We need the coloured band round the front of a bench instrument's white housing. It carries no load, but it gets wiped daily and should sit flush.

Take the centre of the round front as datum, z from the bench. The housing's face has a radius of 88 mm at z 36 and leans inward 3 degrees going up. At 294° it turns into a nearly flat front at y = -80. The seat is a recess 1.5 mm deep, into which the band is glued, with 0.2 mm play at its ends. Without that play it starts on the left at y = 11 and ends on the right along a hollow arc of radius 125, from x 93 at z 36 to x 72.5 at z 108. Above it the lid closes on a rim at z 81 as far as x = 39, which then ramps up to z 108 at x = 53. Keep clear of that rim. One per instrument, 3,000 a year.

A curved, coloured strip that fills a recess is a moulding, and ABS takes colour well and needs no strength here. Its thickness is the recess depth, 1.5 mm, so the faces end flush.

The top edge runs 3.5 mm under the lid's rim and follows the ramp up to z 107.4. A strip of the recess stays open between lid and trim, so the lid never touches it. Five level grooves, 12 mm apart, line the face. They are 0.8 mm wide and only 0.4 mm deep, which leaves 1.1 mm behind them, and they run along the mould's pull, so they need no slides.

The left end is the awkward place. At y = 11 the strip has gone about 7 degrees past the widest point of the curve and would hook in the mould. The piece is therefore turned in the tool until that end has draft too.

The part in FreeCAD (millimetres):

```python
"""Trim."""

import FreeCAD as App
import Part
from FreeCAD import Vector
from math import cos, radians, sin, sqrt, tan


def polar(r, angle):
    return r * cos(radians(angle)), r * sin(radians(angle))


def slope(angle):
    return tan(radians(angle))


LEAN = 3
SEAM_Z = 36
BELT_Z = 108
NOSE_R = 88
FLANKS = [polar(NOSE_R, 294), (235.5, -79)]
TRIM_T, TRIM_END, GROOVES = 1.5, 11, [47.5 + 12 * k for k in range(5)]
TRIM_EDGE = [(93, SEAM_Z), (72.5, BELT_Z), 125]
RIM_Z = 81
RAMP = [(39, RIM_Z, 3), (53, BELT_Z, 9)]


def drafted(z0, z1, inset=0):
    """The round nose and the straight flank from z0 to z1, narrowing upward by LEAN from their outline at SEAM_Z."""
    d0 = inset + (z0 - SEAM_Z) * slope(LEAN)
    d1 = inset + (z1 - SEAM_Z) * slope(LEAN)
    nose = Part.makeCone(NOSE_R - d0, NOSE_R - d1, z1 - z0, Vector(0, 0, z0))

    (ax, ay), (bx, by) = FLANKS
    rise = (by - ay) / (bx - ax)
    inward = Vector(ay - by, bx - ax, 0).normalize()
    start = Vector(0, ay - ax * rise, z0) + inward * d0
    end = start + Vector(110, 110 * rise, 0)
    back = Vector(0, 110, 0)
    base = Part.Face(Part.makePolygon([start, end, end + back, start + back, start]))
    flank = base.extrude(inward * (d1 - d0) + Vector(0, 0, z1 - z0))
    return nose.fuse(flank).removeSplitter()


def trim_zone():
    foot, head, radius = TRIM_EDGE
    a = Vector(foot[0], -100, foot[1])
    b = Vector(head[0], -100, head[1])
    chord = b - a
    sagitta = radius - sqrt(radius ** 2 - (chord.Length / 2) ** 2)
    middle = (a + b) * 0.5 + Vector(-chord.z, 0, chord.x).normalize() * sagitta
    edge = Part.Arc(a, middle, b).toShape()
    sides = Part.makePolygon([b, Vector(-100, -100, BELT_Z), Vector(-100, -100, SEAM_Z), a])
    face = Part.Face(Part.Wire([edge] + sides.Edges))
    return face.extrude(Vector(0, TRIM_END + 100, 0))


def ramp_cut():
    """The space above the trim's top edge, which runs below the rim and the ramp."""
    (x0, _, _), (x1, _, _) = RAMP
    low = (x0 + 1, RIM_Z - 3.5)
    high = (x1 + 1.5, BELT_Z - 0.6)
    corners = [(-110, RIM_Z - 3.5), low, high, (100, BELT_Z - 0.6), (100, 125), (-110, 125)]
    points = [Vector(x, -110, z) for x, z in corners]
    solid = Part.Face(Part.makePolygon(points + points[:1])).extrude(Vector(0, 140, 0))
    for (x, z), radius in ((low, 2), (high, 9)):
        centre = Vector(x, -40, z)
        edges = [e for e in solid.Edges if (e.CenterOfMass - centre).Length < 0.01]
        solid = solid.makeFillet(radius, edges)
    return solid


def make_trim():
    part = drafted(SEAM_Z, BELT_Z).common(trim_zone())
    part = part.cut(drafted(SEAM_Z - 1, BELT_Z + 1, TRIM_T))
    part = part.cut(ramp_cut())
    for z in GROOVES:
        slab = Part.makeBox(200, 130, 0.8, Vector(-100, -100, z - 0.4))
        part = part.cut(slab.cut(drafted(z - 1, z + 1, 0.4)))
    return part.removeSplitter()


result = make_trim()
Part.show(result)
```
